A step pulley between two V-belts turns on a fixed stud in a milling machine. Its two bearings have to be kept apart.
1. The stud is 20 mm in diameter. It has a shoulder at one end of the bearing seat and a circlip 76 mm from that shoulder.
2. One 6204 bearing (20 x 47 x 14 mm) stands against the shoulder, the other against the circlip.
3. The inner rings stand still and are about 28.6 mm across. The outer rings, with their shields, begin at about 29.2 mm and turn with the pulley, whose bore is 47 mm.
4. The pulley is held endways only by these bearings, so any side thrust passes from one inner ring to the other. The belts pull square to the stud, so the thrust is slight.
5. It is put in by hand between the bearings, before they go on the stud.
6. Yearly need: 200.

The two bearings take 28 mm of the 76 mm between shoulder and circlip, so this ring is 48 mm long. It fills the gap between the inner rings. Whichever way the pulley is pushed, the thrust then runs through both inner rings to the shoulder or the circlip.

The outside is 27 mm. That rests on the inner rings' faces and stays about 1 mm clear of the outer rings, which turn. A ring of 30 mm could rub on them. The bore is 20.2 mm, so it slides over the stud with 0.1 mm all round.

This leaves a wall of 3.4 mm and a section of 252 mm². Even 500 N of thrust would give only 500 / 252 = 2 MPa, so mild steel is enough. It is a plain round part, turned from bar.

The part in OpenSCAD (millimetres):

```openscad
// Idler spacer.

$fn = 96;

idler_bearing_ys = [330, 392];

bore = 20.2;
d = 27;
high = idler_bearing_ys[1] - idler_bearing_ys[0] - 14;
eps = 0.01;

module ring(bore, d, high) {
    difference() {
        cylinder(d = d, h = high);
        translate([0, 0, -eps])
            cylinder(d = bore, h = high + 2 * eps);
    }
}

ring(bore, d, high);
```
